At the end of a short floor track, a loaded truck that overruns hits two rubber buffers on a cross beam. Two of these posts, one on each rail, hold that beam. Heights are from the rail's top.

- The rail is 50 mm wide and solid steel.
- The beam is 100 mm square and lies from 145 to 245 mm up, against the post's front.
- The truck's rubber edge passes under the beam, so nothing may stand there.
- An 11.1 t truck arrives at 0.3 m/s at worst. With the buffers closing 40 mm and the motor still pushing, each post takes 17 kN at 195 mm up.
- A pallet passes 300 mm above the rail.
- Yearly need: 48.

This is a short cantilever, bent in one direction only. I use solid 50 × 80 mm bar in S235, set on end with the 80 mm along the track, where the blow comes from. The 50 mm matches the rail, so the flanks are flush and leave no corner for a fillet. The post is welded across the front and back of its foot instead, where the rail runs on, with 10 mm fillets over the full 50 mm.

At the foot the moment is 17 kN × 195 mm = 3.3 kN·m. Divided by 50 × 80² / 6 = 53,300 mm³, that is 62 MPa, which leaves room for a harder hit than planned. The two fillets take the moment as a pair of forces 80 mm apart, 41 kN each. On a throat of 7 × 50 mm that is 118 MPa, and with the 17 kN of shear shared between them 121 MPa, where a fillet on S235 may carry about 200 MPa.

The post is 245 mm tall, level with the beam's top, so the beam can be welded over its full height, and 55 mm remain below the pallet. It stands wholly behind the beam and leaves the space underneath to the rubber edge. Only the front fillet reaches 10 mm in there. It is 10 mm high and the edge's underside passes 50 mm above the rail, so 40 mm remain between them. A hollow post would save a few kilograms but need a cap against water. Two saw cuts finish this one.

CAD program (build123d, mm):

```python
"""Truck stop, drawn lying down: its height runs along y, with the rail's top at y = -122.5, and z runs along the track."""

from build123d import *

RAIL_W = 50
TRUCK_STOP_L = 80
TRUCK_STOP_H = 245
HIGH = (Align.CENTER, Align.CENTER, Align.MAX)
CUT = Mode.SUBTRACT
X, Y, Z = Vector(1, 0, 0), Vector(0, 1, 0), Vector(0, 0, 1)


def facing(point, way):
    """The place of a part whose own z points that way."""
    return Plane(point, x_dir=Y if abs(way.X) > 0.5 else X, z_dir=way).location


def drilled(d, depth, points, way=Z):
    """Holes in the open part, from faces that look that way."""
    with Locations(*[facing(p, way) for p in points]):
        Cylinder(d / 2, depth, align=HIGH, mode=CUT)


w = RAIL_W
h = TRUCK_STOP_L
length = TRUCK_STOP_H
wall = 0
holes = ()
corner = 0

with BuildPart() as bar:
    with BuildSketch(Plane.XZ):
        with Locations((0, h / 2)):
            if wall:
                RectangleRounded(w, h, 2 * wall)
                RectangleRounded(w - 2 * wall, h - 2 * wall, wall, mode=CUT)
            else:
                RectangleRounded(w, h, corner) if corner else Rectangle(w, h)
    extrude(amount=length / 2, both=True)
    for hole in holes:
        drilled(*hole)

result = bar.part
```
